Design the driving gear of a prosthetic wrist, which takes a small gearmotor's torque to a brass wheel.

Axial positions are from the motor's mounting face.
- Motor shaft: 3 mm with a 0.5 mm deep flat, ending at 10.5.
- Wheel: 54 teeth, module 0.5, 20° pressure angle, face from 7 to 12, centre distance 18 mm.
- A support bearing, 3 by 7 by 3 mm, stands from 13.5 to 16.5. It should relieve the gearmotor's own bearing.
- Room round the teeth: 11 mm in diameter, from 6 to 13.
- Torque: 0.54 N m at the peak, in both directions.
- The joint runs in grease, closed in, many short moves a day.
- Quantity: 40 a year.

The centre distance fixes the tooth count: 2 × 18 / 0.5 - 54 = 18 teeth. The tip diameter is then 10 mm, which fits the room.

At the peak the teeth carry 0.54 / 0.0045 = 120 N. Over the wheel's 5 mm face that is about 155 MPa at the root, so I use tempered 42CrMo4, which also suits the more frequent contact of the smaller gear. The blank is turned and the teeth are hobbed.

The toothed part is 5.8 mm long and overlaps the wheel by 0.4 mm at each side. A 3 mm journal beyond it runs in the support bearing, so the teeth do not hang from the gearmotor alone. That makes the bore blind: it is 4 mm deep with a flat for the shaft, and has 1.2 mm more for the broach's chips. That room is 5.9 mm³ and the chips come to 6.3 mm³ of solid metal, so the bore is broached in at least three strokes and cleared after each. Retaining compound fixes it on the shaft.

The part in FreeCAD (millimetres):

```python
"""Wrist pinion. Sits on the motor's flatted shaft; its journal runs in a bearing of its own beyond the teeth.

z = 0 is the toothed end, 6.6 mm from the motor's mounting face, and z runs away from the motor.
The constants that end in _X count from the elbow; the motor's mounting face is at WRIST_PLATE_X."""

import math
import FreeCAD as App
import Part
from FreeCAD import Vector

WRIST_PLATE_X = 221
WRIST_MODULE = 0.5
PINION_TEETH = 18
GEAR_WIDTH = 5
PINION_X = 227.6
PINION_BEARING_X = 234.5
WRIST_MOTOR_SHAFT = 10.5
BACKLASH = 0.04
MOTOR_SHAFT = 3
SHAFT_FLAT = 0.5
MOTOR_BORE = MOTOR_SHAFT + 0.04
BEARINGS = {"683": (3, 7, 3), "684": (4, 9, 4), "686": (6, 13, 5), "695": (5, 13, 4), "6800": (10, 19, 5), "6804": (20, 32, 7), "cross-roller": (20, 31, 5)}
SEAT_FIT = 0.01
PRESSURE_ANGLE = 20


def polar(radius, angle):
    return Vector(radius * math.cos(math.radians(angle)), radius * math.sin(math.radians(angle)), 0)


def rod(d, z0, z1):
    return Part.makeCylinder(d / 2, z1 - z0, Vector(0, 0, z0))


def turned(outside):
    """The half section of a turned piece."""
    points = [Vector(d / 2, 0, z) for d, z in [*outside, (0, outside[-1][1]), (0, outside[0][1])]]
    return Part.Face(Part.makePolygon(points + points[:1]))


def flatted(d, flat, z0, z1):
    """A shaft or bore with one flat towards +x."""
    return rod(d, z0, z1).cut(Part.makeBox(d, 2 * d, z1 - z0, Vector(d / 2 - flat, -d, z0)))


def half_tooth(module, count, r, shift=0):
    """Half the angle that an involute tooth fills at radius r; shift is how much further out its hob stands."""
    pitch, pressure = module * count / 2, math.radians(PRESSURE_ANGLE)
    involute = [math.tan(a) - a for a in (pressure, math.acos(min(pitch * math.cos(pressure) / r, 1)))]
    return math.degrees((math.pi * module / 2 - BACKLASH + 2 * shift * math.tan(pressure)) / (2 * pitch) + involute[0] - involute[1])


def spline(points):
    curve = Part.BSplineCurve()
    curve.interpolate(points)
    return curve.toShape()


def teeth(module, count):
    """The outline of an involute gear, one tooth on +x."""
    pitch = module * count / 2
    base, root, tip = pitch * math.cos(math.radians(PRESSURE_ANGLE)), pitch - 1.25 * module, pitch + module
    radii, edges = [max(base, root) + (tip - max(base, root)) * f for f in (0, 0.2, 0.55, 1)], []
    foot = half_tooth(module, count, root)
    for k in range(count):
        at = 360 * k / count
        up, down = ([polar(r, at + side * half_tooth(module, count, r)) for r in radii] for side in (-1, 1))
        feet = [polar(root, a) for a in (at - foot, at + foot, at + 180 / count, at + 360 / count - foot)]
        if base > root:
            edges.append(Part.makeLine(feet[0], up[0]))
        edges += [spline(up), Part.Arc(up[-1], polar(tip, at), down[-1]).toShape(), spline(down)]
        if base > root:
            edges.append(Part.makeLine(down[0], feet[1]))
        edges.append(Part.Arc(*feet[1:]).toShape())
    return Part.Face(Part.Wire(edges))


PINION_BORE, _, PINION_BEARING_WIDTH = BEARINGS["683"]
PINION_WIDTH, PINION_SHOULDER = GEAR_WIDTH + 0.8, PINION_BEARING_X - PINION_X
PINION_END = PINION_SHOULDER + PINION_BEARING_WIDTH
SHOULDER_D, SEAT_D, EDGE = PINION_BORE + 1.2, PINION_BORE - SEAT_FIT, 0.3
# A turned contour as (diameter, z). Its outside corners are chamfered.
PINION_JOURNAL = [
    (SHOULDER_D, PINION_WIDTH),
    (SHOULDER_D, PINION_SHOULDER - EDGE),
    (SHOULDER_D - 2 * EDGE, PINION_SHOULDER),
    (SEAT_D, PINION_SHOULDER),
    (SEAT_D, PINION_END - EDGE),
    (SEAT_D - 2 * EDGE, PINION_END),
]
PINION_DEPTH, CHIP_ROOM = WRIST_PLATE_X + WRIST_MOTOR_SHAFT + 0.1 - PINION_X, 1.2

gear = teeth(WRIST_MODULE, PINION_TEETH).extrude(Vector(0, 0, PINION_WIDTH))
journal = turned(PINION_JOURNAL).revolve(Vector(0, 0, 0), Vector(0, 0, 1), 360)
part = gear.fuse(journal).removeSplitter()

bore = flatted(MOTOR_BORE, SHAFT_FLAT, 0, PINION_DEPTH)
chip_room = rod(MOTOR_SHAFT - SHAFT_FLAT, 0, PINION_DEPTH + CHIP_ROOM).translated(Vector(-SHAFT_FLAT / 2, 0, 0))

result = part.cut(bore).cut(chip_room).removeSplitter()
Part.show(result)
```
